Wanted: the upper tie of a folding propeller's hub. Datum: its underside, z = 0, with the rotor axis at the centre.
- Two steel pins rise at y = -48 and 48. Their shanks, 11.95 mm, end at z = 4.2; M8 threads go on above.
- A 34 mm friction washer lies under it at each pin, with a blade root below.
- Above, a nested pair of disc springs (18 mm outside, each 1.3 mm high when free and 1.0 mm as fitted) and a nut press it down with 1,200 N at each pin. It must follow the washers down by 0.8 mm as they wear.
- Spin pulls each pin outward with 2.9 kN at this level, at 2,450 rpm.
- Four M6 cap screws with 10 mm heads must pass it from above, at x and y of plus and minus 14.1.
- Spray, -20 to 50 °C, endless load cycles.
- 8,000 a year.

The pull changes with every start and the press load never leaves, so I want sound metal: 6061-T6, drop forged, milled on its faces and bores, and anodised.

Between the pins the plate is 18 mm wide, as wide as the four screw heads allow. It is 4 mm thick with a rib 10 mm wide and 3.5 mm high. That section, about 104 mm², carries 2.9 kN at a mean of 28 MPa. The ends widen to just under 17 mm radius and cover the washers to within 0.1 mm.

Each end has a 25 mm boss with a 12 mm reamed bore, so the plate slides on its pins. The springs sit in a 19 mm recess whose floor is at z = 5. The shank ends at 4.2, and the difference is the 0.8 mm of wear travel: without it the springs would land on the pin's shoulder and stop pressing. The springs can't follow that far alone: they are squeezed by 1.3 - 1.0 = 0.3 mm, so each 0.1 mm of wear costs about a third of the 1,200 N, and after 0.3 mm nothing is left. The nuts must therefore be retightened as the washers wear, and the 0.8 mm is the room for that.

The model, in build123d:

```python
"""Hub plate."""

import functools
from build123d import *

PIVOT_R = 48
FORGE_DRAFT, FORGE_STOCK = 5, 1
PIN_D = 12
PIN_EDGE = 0.3
DISC_SEAT_D = 19
PLATE_T, PLATE_END_R, PLATE_WAIST, PLATE_BOSS_D = 4, 17, 18, 25
PLATE_SEAT = 5
RIB_W, RIB_H = 10, 3.5


def both(x, y):
    return [(x, -y), (x, y)]


def above(z):
    return Plane.XY.offset(z)


def turned(*profile):
    """A solid of revolution about z from (radius, z) corners."""
    with BuildPart() as part:
        with BuildSketch(Plane.XZ):
            Polygon(*profile, align=None)
        revolve(axis=Axis.Z)
    return part.part


def ring(inner, outer, z0, z1):
    return turned((inner / 2, z0), (outer / 2, z0), (outer / 2, z1), (inner / 2, z1))


PIVOTS = both(0, PIVOT_R)


def pin_bore(z0, z1):
    """Reamed, with a lead-in at its lower end."""
    return turned((0, z0), (PIN_D / 2 + PIN_EDGE, z0), (PIN_D / 2, z0 + PIN_EDGE), (PIN_D / 2, z1), (0, z1))


@functools.cache
def hub_plate_forging():
    with BuildPart() as plate:
        with BuildSketch(above(-FORGE_STOCK)) as plan:
            Rectangle(PLATE_WAIST, 2 * PIVOT_R)
            with Locations(*PIVOTS):
                Circle(PLATE_END_R)
            fillet([v for v in plan.vertices() if abs(v.Y) < PIVOT_R - 1], 20)
        extrude(amount=PLATE_T + FORGE_STOCK, taper=FORGE_DRAFT)
        with BuildSketch(above(PLATE_T)) as rib:  # from boss to boss
            Rectangle(RIB_W, 2 * PIVOT_R)
            with Locations(*PIVOTS):
                Circle(PLATE_BOSS_D / 2)
            fillet([v for v in rib.vertices() if abs(v.Y) < PIVOT_R - 1], 5)
        extrude(amount=RIB_H, taper=FORGE_DRAFT)
        fillet(plate.edges().filter_by_position(Axis.Z, PLATE_T - 0.01, PLATE_T + RIB_H + 0.01).filter_by(lambda e: e.bounding_box().size.Z < 0.01), 1.2)
    return plate.part


with BuildPart() as plate:
    add(hub_plate_forging())
    split(bisect_by=Plane.XY, keep=Keep.TOP)
    with Locations(*PIVOTS):
        add(pin_bore(0, PLATE_SEAT), mode=Mode.SUBTRACT)
        add(ring(0, DISC_SEAT_D, PLATE_SEAT, PLATE_T + RIB_H), mode=Mode.SUBTRACT)

result = plate.part
```
